Belly of a toy quadcopter: it closes the hollow body and houses the battery. In mm; x, y from the centre, z from the floor.

- Fits flush at z 22.5 in an opening bounded by ±56.7 and by 37.3 radius circles about (±42.5, ±42.5). 1.4 screws at (±38, 0), (0, ±38), (±19.6, ±9.4).
- Closes arches under lamp sleeves, 57.5 out on each axis: 4.6 wide at z 26.35, 5.0 at z 22.5.
- Cell 25 x 33 x 8, y -15.7 to 17.3, top at z 22.5.
- Door flush at z 11.8, its lip seating at z 17.5: M1.6 screw at (0, -18.7), threaded from z 18.5 to 21, opened at every charge; 18.4 wide tongue resting at z 13, y 19.5 to 21.5. Each takes 25 N in a drop.
- Guides sensor posts from above: 5.9 round at (19.4, 0), 5.8 x 6.2 at (-19.4, 0), both measured at z 27 and narrowing downward by 0.75° a side, the latter's sensor (with its legs x -23.6 to -15.8, 5.6 wide) looking out below.
- Passes a 6 x 3.6 connector near (6, -19) and light at (±18, ±5.4).
- 200,000 yearly.

Drops load this piece through the door, so it needs a plastic that gives: polypropylene, injection moulded with all its fittings.

The plate is 0.8 mm thick and fits the body with 0.15 mm of gap. The bay hangs from it with walls 1.2 mm thick at the top. Ears lead from the bay to the four nearest screws, so the cell's load reaches the body close by. Stops and guides locate the cell.

The tongue hooks over a 1.2 mm ledge. The upper half of the mould reaches down through the plate to form the ledge's top, so no slide is needed.

A thread in plastic would wear with every charge, so the door's screw has a brass insert. It goes in from above, against a shoulder, and the screw pulls it tighter into its seat.

Two hollow towers guide the sensor posts. One is open below for its sensor, and the other has a floor with a round hole for its post. Four saddles rise at the web ends and close the arches under the sleeves.

CAD program (FreeCAD, mm):

```python
"""Lower shell."""

import math
import FreeCAD as App
import Part
from FreeCAD import Vector

WALL = 1.0
THIN = 0.8  # plate, ears and tower walls; also the body's wall, which sets the plate's outline
DRAFT = 1.5
FINE_DRAFT = 0.75  # deep walls and bores
SHUT_OFF = 3  # where steel shuts on steel
GAP = 0.15  # between mouldings that nest
SCREW_HOLE = 1.6
BAY_BOTTOM = 11.8
SEAM = 22.5  # underside of the body and of the plate
DECK = 30.2
PITCH = 85  # between neighbouring rotors
RING_IN = 36.5
PIP = 1.4
WEB_END = 57.5
WEB_SCREW_R = 38
BAY_SCREW, BAY_EAR_W = (19.6, 9.4), 4.2  # four screws beside the battery bay carry it
EYE_Z = (SEAM + DECK) / 2
GRIP = 0.08
SLEEVE_NECK = 4.6
SADDLE_TOP, SADDLE_W = 24.9, 4.8
TOWER_END, TOWER_W, TOWER_BOTTOM, TOWER_LEAD = 24.8, 8, 13.8, 0.4
EMITTER_X = 19.4
EMITTER_POST_D = 5.9
BAY_W, BAY_L, BAY_CORNER, BAY_WALL = 30, 45.6, 6.6, 1.2
BAY_LEAD, BAY_LEAD_H = 0.45, 1  # chamfer round the bay's mouth
CELL_W = 25
CELL_L = 33
CELL_Y = -15.7
CELL_PLAY = 0.25
CELL_GUIDE_Y = 10
LEAD_WINDOW = (6.5, 4)
DOOR_T = 1.2
DOOR_LIP_TOP = 17.5
DOOR_SCREW = (0, -18.7)
DOOR_THREAD = 1.6
INSERT_D, INSERT_L, INSERT_Z = 2.6, 3, DOOR_LIP_TOP + WALL  # opened at every charge, so a brass insert, behind a shoulder
LEDGE_W, LEDGE_Y, TONGUE_L, TONGUE_PLAY = 19, 19.5, 2, 0.3
BOARD_Z = 27
SUPPLY_X = (3.7, 5.9)
SUPPLY_Y = -19.6
LIGHTS = [(x, y) for y in (-5.4, 5.4) for x in (-18, 18)]
LIGHT_HOLE = 2
CELL_LEAD_D = 1.2
STATIONS = [(sx * PITCH / 2, sy * PITCH / 2) for sx in (1, -1) for sy in (1, -1)]
BAY_SCREWS = [(sx * BAY_SCREW[0], sy * BAY_SCREW[1]) for sx in (1, -1) for sy in (1, -1)]
SHELL_SCREWS = [(WEB_SCREW_R, 0), (0, WEB_SCREW_R), (-WEB_SCREW_R, 0), (0, -WEB_SCREW_R)]
Z_AXIS = Vector(0, 0, 1)


def lean(height, draft=DRAFT):
    """How far a drafted wall leans over that height."""
    return height * math.tan(math.radians(draft))


def line(a, b):
    return Part.LineSegment(a, b).toShape()


def arc(a, b, c):
    return Part.Arc(a, b, c).toShape()


def outline(x0, x1, y0, y1, z, r=0):
    """A rectangle at height z, with rounded corners if r is given."""
    if not r:
        return Part.makePolygon([Vector(x0, y0, z), Vector(x1, y0, z), Vector(x1, y1, z), Vector(x0, y1, z), Vector(x0, y0, z)])
    k = r * (1 - math.sqrt(0.5))
    return Part.Wire([
        line(Vector(x0 + r, y0, z), Vector(x1 - r, y0, z)),
        arc(Vector(x1 - r, y0, z), Vector(x1 - k, y0 + k, z), Vector(x1, y0 + r, z)),
        line(Vector(x1, y0 + r, z), Vector(x1, y1 - r, z)),
        arc(Vector(x1, y1 - r, z), Vector(x1 - k, y1 - k, z), Vector(x1 - r, y1, z)),
        line(Vector(x1 - r, y1, z), Vector(x0 + r, y1, z)),
        arc(Vector(x0 + r, y1, z), Vector(x0 + k, y1 - k, z), Vector(x0, y1 - r, z)),
        line(Vector(x0, y1 - r, z), Vector(x0, y0 + r, z)),
        arc(Vector(x0, y0 + r, z), Vector(x0 + k, y0 + k, z), Vector(x0 + r, y0, z)),
    ])


def drafted(x0, x1, y0, y1, z0, z1, draft, r=0):
    """A block that narrows from z0 to z1."""
    d = lean(abs(z1 - z0), draft)
    end = outline(x0 + d, x1 - d, y0 + d, y1 - d, z1, r - d if r else 0)
    return Part.makeLoft([outline(x0, x1, y0, y1, z0, r), end], True, True)


def bay_outline(z, inset=0.0):
    x, y = BAY_W / 2 - inset, BAY_L / 2 - inset
    return outline(-x, x, -y, y, z, BAY_CORNER - inset)


def ear_outline(y, z, inset=0.0):
    x, r = BAY_SCREW[0], BAY_EAR_W / 2 - inset
    return Part.Wire([
        line(Vector(-x, y - r, z), Vector(x, y - r, z)),
        arc(Vector(x, y - r, z), Vector(x + r, y, z), Vector(x, y + r, z)),
        line(Vector(x, y + r, z), Vector(-x, y + r, z)),
        arc(Vector(-x, y + r, z), Vector(-x - r, y, z), Vector(-x, y - r, z)),
    ])


def boss_outline(z, inset=0.0):
    x, y = DOOR_SCREW
    r = INSERT_D - inset
    back = -(BAY_L - BAY_WALL) / 2 + inset
    return Part.Wire([
        arc(Vector(x + r, y, z), Vector(x, y + r, z), Vector(x - r, y, z)),
        line(Vector(x - r, y, z), Vector(x - r, back, z)),
        line(Vector(x - r, back, z), Vector(x + r, back, z)),
        line(Vector(x + r, back, z), Vector(x + r, y, z)),
    ])


def ledge_pillar():
    """Runs down the bay's rear wall and ends in the ledge for the door's tongue. The mould shuts on its front and sides, so they lean"""
    height = SEAM + THIN - BAY_BOTTOM
    slope = lean(height - DOOR_T, SHUT_OFF)
    x = LEDGE_W / 2 + slope
    return drafted(-x, x, LEDGE_Y - slope, BAY_L / 2 - WALL / 3, SEAM + THIN, BAY_BOTTOM, SHUT_OFF)


def shell_skin():
    """The lower shell as the steel from below forms it: plate, battery bay and sensor towers."""
    depth = SEAM - BAY_BOTTOM
    slope = lean(depth, FINE_DRAFT)
    # centres the door
    lead_in = Part.makeLoft([bay_outline(BAY_BOTTOM, BAY_WALL - slope - BAY_LEAD),
                             bay_outline(BAY_BOTTOM + BAY_LEAD_H, BAY_WALL - slope + 0.05)], True, True)
    lead_in = lead_in.cut(Part.makeBox(BAY_W, BAY_L, SEAM, Vector(-BAY_W / 2, LEDGE_Y, 0)))

    half = WEB_END - THIN - GAP
    plate = Part.makeBox(2 * half, 2 * half, THIN, Vector(-half, -half, SEAM))
    for x, y in STATIONS:
        plate = plate.cut(Part.makeCylinder(RING_IN + THIN + GAP, THIN, Vector(x, y, SEAM)))
    # ears from the bay's wall to its four screws
    ears = [Part.makeLoft([ear_outline(y, SEAM), ear_outline(y, SEAM - THIN, lean(THIN))], True, True)
            for y in (-BAY_SCREW[1], BAY_SCREW[1])]
    bay = Part.makeLoft([bay_outline(SEAM), bay_outline(BAY_BOTTOM, slope)], True, True)
    towers = drafted(-TOWER_END, TOWER_END, -TOWER_W / 2, TOWER_W / 2, SEAM, TOWER_BOTTOM, FINE_DRAFT, 0.6)
    skin = plate.multiFuse(ears + [bay, towers]).removeSplitter()
    skin = skin.cut(Part.makeLoft([bay_outline(BAY_BOTTOM, BAY_WALL - slope), bay_outline(SEAM, BAY_WALL)], True, True))
    skin = skin.cut(lead_in)

    # Four stops and four guides for the cell and the boss for the door's screw, on which the door's lip seats
    blocks = []
    stop_x, stop_y = (CELL_W - 0.4) / 2, (CELL_L + WALL + 2 * CELL_PLAY) / 2
    guide_x = (CELL_W + 2 * CELL_PLAY + 1.5) / 2
    for sx in (1, -1):
        for sy in (1, -1):
            for x, y, width in ((sx * stop_x, CELL_Y + CELL_L / 2 + sy * stop_y, 3.7), (sx * guide_x, sy * CELL_GUIDE_Y, 1.5)):
                blocks.append(drafted(x - width / 2, x + width / 2, y - WALL / 2, y + WALL / 2, SEAM, DOOR_LIP_TOP, FINE_DRAFT))
    blocks.append(Part.makeLoft([boss_outline(SEAM), boss_outline(DOOR_LIP_TOP, lean(SEAM - DOOR_LIP_TOP, FINE_DRAFT))], True, True))
    skin = skin.multiFuse(blocks).removeSplitter()
    # funnel for the screw's tip
    skin = skin.cut(Part.makeCone(DOOR_THREAD / 2 + 0.6, DOOR_THREAD / 2 + 0.1, WALL / 2, Vector(*DOOR_SCREW, DOOR_LIP_TOP)))
    return skin.fuse(ledge_pillar()).removeSplitter()


top, floor, nose = SEAM + THIN, TOWER_BOTTOM + THIN, EMITTER_POST_D / 2 - lean(BOARD_Z - TOWER_BOTTOM, FINE_DRAFT)

saddle_in = WEB_END - THIN - 2 * GAP
saddle = Part.makeBox(WEB_END - 0.05 - saddle_in, SADDLE_W, THIN, Vector(saddle_in, -SADDLE_W / 2, SEAM))
saddle = saddle.fuse(drafted(WEB_END - WALL, WEB_END - 0.05, -SADDLE_W / 2, SADDLE_W / 2, top, SADDLE_TOP, SHUT_OFF))
saddle = saddle.cut(Part.makeCylinder(SLEEVE_NECK / 2, 4 * WALL, Vector(WEB_END - 2 * WALL, 0, EYE_Z), Vector(1, 0, 0)))

tongue_room = drafted(-BAY_W / 2, BAY_W / 2, 0, LEDGE_Y + TONGUE_L + TONGUE_PLAY, top, BAY_BOTTOM + DOOR_T, FINE_DRAFT)
tongue_room = tongue_room.common(ledge_pillar())

# saddles that close the arches under the sleeves
shell = shell_skin().multiFuse([saddle.rotated(Vector(0, 0, 0), Z_AXIS, angle) for angle in (0, 90, 180, 270)])
shell = shell.removeSplitter()

cuts = []
# Towers: hollow from above, with a lead-in; the receiver's is open below, and the emitter's has a seat for its post
for angle, end in ((0, floor), (180, TOWER_BOTTOM)):
    y = TOWER_W / 2 - THIN
    hollow = drafted(BAY_W / 2, TOWER_END - THIN, -y, y, top, end, FINE_DRAFT)
    y += TOWER_LEAD
    mouth = drafted(BAY_W / 2 - TOWER_LEAD, TOWER_END - THIN + TOWER_LEAD, -y, y, top, top - THIN, 35)
    cuts += [tool.rotated(Vector(0, 0, 0), Z_AXIS, angle) for tool in (hollow, mouth)]
cuts.append(Part.makeCone(nose + 0.1, nose + 0.25, THIN, Vector(EMITTER_X, 0, TOWER_BOTTOM)))

# The core reaches down through the plate and leaves only the ledge of the pillar
cuts.append(tongue_room)

# Window for the battery lead, light holes and screw holes
x, y = SUPPLY_X[0] - CELL_LEAD_D / 2 - GAP, SUPPLY_Y + 0.3
window = outline(x, x + LEAD_WINDOW[0], y - LEAD_WINDOW[1] / 2, y + LEAD_WINDOW[1] / 2, SEAM, 0.3)
cuts.append(Part.Face(window).extrude(Vector(0, 0, THIN)))
cuts += [Part.makeCylinder(LIGHT_HOLE / 2, THIN, Vector(x, y, SEAM)) for x, y in LIGHTS]
cuts += [Part.makeCylinder(SCREW_HOLE / 2, THIN, Vector(x, y, SEAM)) for x, y in SHELL_SCREWS]
cuts += [Part.makeCylinder(SCREW_HOLE / 2, 2 * THIN, Vector(x, y, top - 2 * THIN)) for x, y in BAY_SCREWS]

# The insert goes in from above, so that the screw draws it against a shoulder; and the stub of the gate
cuts.append(Part.makeCone((INSERT_D - GRIP) / 2, INSERT_D / 2 + 0.3, top - INSERT_Z - INSERT_L, Vector(*DOOR_SCREW, INSERT_Z + INSERT_L)))
cuts.append(Part.makeCylinder((INSERT_D - GRIP) / 2, top - INSERT_Z, Vector(*DOOR_SCREW, INSERT_Z)))
cuts.append(Part.makeCylinder(DOOR_THREAD / 2 + 0.1, top - DOOR_LIP_TOP, Vector(*DOOR_SCREW, DOOR_LIP_TOP)))
for tool in cuts:
    shell = shell.cut(tool)
shell = shell.fuse(Part.makeCone(PIP / 2 + 0.2, PIP / 2, SADDLE_TOP - top, Vector(0, 0, top)))

result = shell.removeSplitter()
Part.show(result)
```
